A delivery robot's battery lies on a flat tray and is changed from behind. The hood keeps it in place from above, from both sides and in front.

Datum: the tray's top, at the middle of the battery's front edge.
- Battery: 174 wide, 140 long, 72 high, 3.4 kg. It slides in forward; a separate plate closes the rear.
- Foam strips on its top and sides are 2.2 mm thick when squeezed.
- Fixing points on the tray, for M4 screws: ±103 mm across, at 60 and 126 mm back.
- Two 20 mm posts stand at ±110 mm across, 33 mm back.
- A circuit board ends 8 mm ahead of the battery.
- The tray is 228 mm wide from 48 mm back, and narrower ahead of that.
- A knock on the robot throws the battery forward with 170 N.
- 200 a year.

The battery needs a tunnel with a front stop, and one bent sheet gives both. It is 2 mm 5052 aluminium, laser-cut and folded.

Inside it measures 178.4 × 74.2 mm: the battery plus the thickness of a squeezed strip on each side and on top. Feet turn outward along the tray, with four 4.5 mm holes.

The posts stand in the way of the feet, so these begin 50 mm back, 7 mm behind the posts. From there the side walls' lower edges slope up toward the front.

At the front a flange 160 mm wide folds down from the roof and covers the battery's top 13 mm. It is 2 mm thick, so it stays 6 mm clear of the board. The 170 N act about 10 mm below the fold: 1,700 N mm on a section of 107 mm³ gives 16 MPa, far below yield.

The part in OpenSCAD (millimetres):

```openscad
// Battery hood. A tunnel for the pack, with a stop in front; its feet begin behind the posts.
// z = 0 lies on the tray; y points to the rear, and y = 0 lies 62 mm ahead of the battery's front edge.

$fn = 96;
eps = 0.01;

BATTERY = [174, 140, 72];
BATTERY_Y = 132;
PAD_FITTED = 2.2;
TRAY_T = 2;
TRAY_REAR = [114, 110];
HOOD_SCREW_X = 103;
HOOD_SCREW_Y = [122, 188];
HOOD_END = 198;
HOOD_STOP = [160, 16];
HOOD_HEEL = 12;
CLEAR_M4 = 4.5;
SIDES = [1, -1];

t = TRAY_T;
front = BATTERY_Y - BATTERY.y / 2;
foot = TRAY_REAR.x - 1;
wall = BATTERY.x / 2 + PAD_FITTED + t / 2;
top = BATTERY.z + PAD_FITTED + t / 2;

function heading(p, i) = (p[i + 1] - p[i]) / norm(p[i + 1] - p[i]);
function left(v) = [-v.y, v.x];

// An arc round the square corner i, at distance d to the left of the middle line.
function bend(p, i, r, d) =
    let (a = heading(p, i - 1), b = heading(p, i),
         centre = p[i] + r * (b - a),
         radius = r - sign(cross(a, b)) * d,
         steps = $fn / 4)
    [for (k = [0 : steps])
        centre + radius * (a * sin(90 * k / steps) - b * cos(90 * k / steps))];

// One face of the sheet, at distance d to the left of the middle line.
function face(p, r, d) =
    let (n = len(p) - 1)
    [
        p[0] + d * left(heading(p, 0)),
        for (i = [1 : n - 1]) each bend(p, i, r, d),
        p[n] + d * left(heading(p, n - 1))
    ];

// The section of a bent sheet along its middle line; the inside radius is one thickness.
module bent(points, thickness) {
    r = 1.5 * thickness;
    one = face(points, r, thickness / 2);
    other = face(points, r, -thickness / 2);
    polygon(concat(one, [for (i = [len(other) - 1 : -1 : 0]) other[i]]));
}

module tunnel() {
    translate([0, HOOD_END, 0])
        rotate([90, 0, 0])
            linear_extrude(HOOD_END - front - t)
                bent([[-foot, t / 2], [-wall, t / 2], [-wall, top],
                      [wall, top], [wall, t / 2], [foot, t / 2]], t);
}

module stop() {
    rotate([90, 0, 90])
        linear_extrude(HOOD_STOP[0], center = true)
            bent([[front + 3 * t, top], [front - t / 2, top],
                  [front - t / 2, top - HOOD_STOP[1]]], t);
}

// Clears the posts: the feet and the lower front of the walls are cut away.
module post_cutout() {
    rotate([90, 0, 90])
        linear_extrude(2 * (foot + eps), center = true)
            polygon([
                [front + t - eps, -eps],
                [TRAY_REAR[1] + t, -eps],
                [TRAY_REAR[1] + t, HOOD_HEEL],
                [front + t, top - HOOD_STOP[1]],
                [front + t - eps, top - HOOD_STOP[1]]
            ]);
}

difference() {
    union() {
        tunnel();
        stop();
    }
    post_cutout();
    for (side = SIDES, y = HOOD_SCREW_Y)
        translate([side * HOOD_SCREW_X, y, 0])
            cylinder(d = CLEAR_M4, h = 3 * t, center = true);
}
```
